On our cross-cut fence, a flap swings down to stop the board at a set length. I need the piece that holds this flap at the right distance from its clamping block.

Measure from the block's side face. A shoulder screw stands out of it, 11.97 mm in diameter and 35 mm long under an 18 mm head. The flap turns on it by hand; it is 12 mm thick, with a 12.2 mm bore in a round eye 30 mm across. The block's clamping lever sweeps 20 mm past the face, and the flap must clear it. The fence's nearest edge is 20 mm from the screw's axis.

The board pushes the flap toward the block, with up to 200 N when bumped, at most 74 mm from the screw's axis. Expect fine wood dust and no oil. We need 200 a year.

The lever's sweep sets the length. At 22 mm the ring holds the flap 2 mm clear of it. Ring and flap together take 34 mm of the 35 mm shoulder, so the flap turns freely with 1 mm of play. The board pushes the flap back against the ring, though its loose bore lets the tip tilt by about 1 mm.

I turn it from acetal, which slides dry against the flap in dust. The outside is 31 mm. After the 0.5 mm chamfers its end face is 30 mm across, the same as the flap's eye, so the whole eye is backed. It also stays clear of the fence's edge, 20 mm from the axis. In a 200 N bump the flap's bore grips the screw, so the ring takes about 200 N, or 1 MPa if only a third of its 590 mm² face bears. The drilled bore is 12.3 mm, a loose fit on the screw.

The part in OpenSCAD (millimetres):

```openscad
// Stop ring.

$fn = 96;

FLAP_RING = 22;

outer_d = 31;
hole_d = 12.3;
chamfer = 0.5;
eps = 0.01;

module chamfered_cylinder(d, h, c) {
    cylinder(d = d - 2 * c, h = h);
    rotate_extrude()
        polygon([
            [0, 0],
            [d / 2 - c, 0],
            [d / 2, c],
            [d / 2, h - c],
            [d / 2 - c, h],
            [0, h]
        ]);
}

difference() {
    chamfered_cylinder(outer_d, FLAP_RING, chamfer);
    translate([0, 0, -eps])
        cylinder(d = hole_d, h = FLAP_RING + 2 * eps);
}
```
